A clear plastic hood, 4.5 mm thick, stands over the belt drive on a robot's arm and rests on four of these supports at the corners of a 135 x 100 mm rectangle. Each spans 86.5 mm between a 15 mm aluminium plate with an M6 thread through it and the hood's underside, where an M6 countersunk screw comes through by 11.5 mm. Someone may lean on the hood with 100 N sideways, a quarter of it on each support, the hood comes off for service while the supports stay put, and 100 are needed a year.

The hood's screw must come out often without loosening the support, so the lower end gets its own stud and a way to tighten it. I turn the part from stainless steel 303, 11 mm in diameter, with a 12 mm M6 stud below and an M6 thread in the top.

Two flats, 9 mm apart, take a spanner near the foot. A relief 2 mm long and 4.6 mm in diameter at the root of the stud lets the shoulder pull down flat on the plate. That shoulder takes the leaning load: the thin plastic hood hardly keeps the top from tilting, so I count the post as held at its foot alone, and 25 N gives 25 x 86.5 = 2.2 N m there.

Between the ends the diameter drops to 7 mm. Each end keeps its full 11 mm for 24 mm, so the upper thread's hole, about 17 mm deep, stays within thick metal.

CAD program (CadQuery, mm):

```python
"""Standoff."""

import math
import cadquery as cq

PITCH = {3: 0.5, 4: 0.7, 5: 0.8, 6: 1, 8: 1.25, 10: 1.5, 16: 1.5}
TAP_DRILL = {3: 2.5, 4: 3.3, 5: 4.2, 6: 5, 8: 6.8, 10: 8.5, 16: 14.5}
DRILL_POINT = 140
LEAD_IN = 0.5
DECK_T = 15
NUT_PLATE_Z = 631
NUT_PLATE_TOP = NUT_PLATE_Z + DECK_T
HOOD_TOP = 737
HOOD_T = 4.5
STANDOFF_D, STANDOFF_WAIST, STANDOFF_END, STANDOFF_STUD, STANDOFF_FLATS = 11, 7, 24, 12, 9
STANDOFF_L = HOOD_TOP - HOOD_T - NUT_PLATE_TOP


def point_of(d):
    return d / 2 / math.tan(math.radians(DRILL_POINT / 2))


def tap(level, size, grip):
    """A blind thread for a screw that enters by grip."""
    thread, drilled, core = grip + 2 * PITCH[size], grip + 4 * PITCH[size], TAP_DRILL[size]
    return turned((0, level), (size, level), (size, level - thread), (core, level - thread),
                  (core, level - drilled), (0, level - drilled - point_of(core)))


def turned(*outline):
    """A half section of (diameter, z) corners, revolved about z."""
    return (
        cq.Workplane("XZ")
        .polyline([(d / 2, z) for d, z in outline])
        .close()
        .revolve(360, (0, 0), (0, 1))
    )


STUD_RELIEF_D, STUD_RELIEF_L, FLATS_Z = 4.6, 2, (4, 12)

d, waist, end, top = STANDOFF_D, STANDOFF_WAIST, STANDOFF_END, STANDOFF_L
standoff = turned(
    (0, -STANDOFF_STUD), (6 - 2 * LEAD_IN, -STANDOFF_STUD), (6, -STANDOFF_STUD + LEAD_IN),
    (6, -STUD_RELIEF_L), (STUD_RELIEF_D, -STUD_RELIEF_L), (STUD_RELIEF_D, 0), (d, 0), (d, end), (waist, end),
    (waist, top - end), (d, top - end), (d, top - LEAD_IN), (d - 2 * LEAD_IN, top), (0, top),
)
standoff = standoff.cut(tap(top, 6, 12))

# spanner flats
flats = (
    cq.Workplane("XY", origin=(0, 0, FLATS_Z[0]))
    .pushPoints([(0, side * (STANDOFF_FLATS + d) / 2) for side in (-1, 1)])
    .rect(d, d)
    .extrude(FLATS_Z[1] - FLATS_Z[0])
)

result = standoff.cut(flats)
```
